- Draws liquid from a capped vial in an autosampler, and later passes rinsing solvent the other way.
- Its upper end bears on the floor of a 1/4-28 flat-bottomed union, where a ferrule for 1/32 inch tube grips it. Distances are down from that floor.
- With the union at its lowest, the vial's standing face is at 166 mm and the floor of the wash well at 165 mm. Liquid must be drawn from within 5 mm of the standing face.
- It slides in a 1.0 mm bore through a stouter needle, which has already pierced the septum. Air must enter the vial through the gap between them. A silicone disc with a 0.75 mm hole seals round it above.
- Between connector and guide, 90 mm stands free when raised.
- What it holds delays the sample, so that should be little.
- Water, methanol, acetonitrile, ethanol.
- 400 a year.

Since the outer needle does the piercing, this one can be thin. At 0.8 mm outside it leaves 0.1 mm all round in the 1.0 mm bore for air, and it fits both the ferrule and the silicone seal.

The 0.3 mm bore holds 0.071 mm² x 164 mm = 12 microlitres. A 0.4 mm bore would hold 21. The thick wall also helps against buckling: about π² x 193,000 x 0.0197 / (0.7 x 90)² = 9 N over the free length. That is enough for sliding through a seal, though not for punching caps.

At 164 mm long the tip stops 2 mm above the vial's standing face and 1 mm above the well's floor.

The top is cut square, to bear on the union's floor. The lower end is cut at a slant 1.4 mm long, so its mouth can't be closed by a flat floor if it should touch one. It is cut from 316 needle tube, which stands the solvents, and passivated.

CAD program (FreeCAD, mm):

```python
"""Sample needle. z runs up from its point; the square top, at 164, bears on the union's floor.

NEEDLE_TIP and UNION_Z, the union's lower end, are heights in the autosampler with the needle raised.
"""

from math import radians, tan
import FreeCAD as App
import Part
from FreeCAD import Vector

NEEDLE_TIP = 172
UNION_Z = 329
FLAT_PORT = 7
SAMPLE_NEEDLE = (0.8, 0.3, UNION_Z + FLAT_PORT - NEEDLE_TIP)
NEEDLE_BEVEL = 60


def tube(outside, inside, low, high):
    base = Vector(0, 0, low)
    outer = Part.makeCylinder(outside / 2, high - low, base)
    bore = Part.makeCylinder(inside / 2, high - low, base)
    return outer.cut(bore)


def needle(outside, inside, length):
    slope = tan(radians(NEEDLE_BEVEL))
    middle = outside / 2 * slope
    # everything below the bevel, which rises towards +x
    profile = Part.makePolygon([
        Vector(-outside, -outside, -3),
        Vector(outside, -outside, -3),
        Vector(outside, -outside, middle + outside * slope),
        Vector(-outside, -outside, middle - outside * slope),
        Vector(-outside, -outside, -3),
    ])
    waste = Part.Face(profile).extrude(Vector(0, 2 * outside, 0))
    return tube(outside, inside, -2, length).cut(waste)


result = needle(*SAMPLE_NEEDLE)
Part.show(result)
```
